A folding propeller blade swings on a bush between the hub below and a strap above, and its friction must stay the same however firmly the screw is tightened. Stacked on the hub are a 0.5 mm PTFE washer, the blade's root, 4 mm thick, another 0.5 mm PTFE washer and a 1.5 mm rubber washer that supplies the friction; all have 5.1 mm bores. An M3 screw passes through the strap and threads into the hub. At 5,200 rpm the blade, of glass-filled nylon, pulls outward with about 520 N. The aircraft flies in rain. With twelve in each drone, 1,200 are needed a year.

The screw has to clamp something solid, so the bush carries the strap and its length sets the squeeze. The stack is 0.5 + 4 + 0.5 + 1.5 = 6.5 mm when free. I make the bush 6.2 mm long, which presses the rubber by 0.3 mm, a fifth of its thickness, at any screw torque.

The outside is 4.9 mm, so the blade turns freely on it, and the 3.1 mm bore fits closely round the screw. The blade bears on it with 520 / (4.9 x 4) = 27 MPa, which the nylon can carry. Stainless 303 does not rust in the rain and cuts cleanly. The bush is turned, drilled and parted from bar, then passivated.

The part in FreeCAD (millimetres):

```python
"""Blade bush."""

import FreeCAD as App
import Part
from FreeCAD import Vector

BLADE_ROOT_T = 4
BUSH_D, BUSH_BORE, THRUST_WASHER = 5, 3.1, (5.1, 12, 0.5)
BLADE_STACK = BLADE_ROOT_T + 2 * THRUST_WASHER[2]
BLADE_SPRING, BLADE_SQUEEZE = (5.1, 12, 1.5), 0.3  # a rubber washer sets the friction
BUSH_L = BLADE_STACK + BLADE_SPRING[2] - BLADE_SQUEEZE  # the screw clamps the strap on the bush


def drilled(shape, d, depth, top):
    """A hole down from top."""
    return shape.cut(Part.makeCylinder(d / 2, depth, top, Vector(0, 0, -1)))


part = Part.makeCylinder(BUSH_D / 2 - 0.05, BUSH_L)
part = drilled(part, BUSH_BORE, BUSH_L, Vector(0, 0, BUSH_L))

result = part
Part.show(result)
```
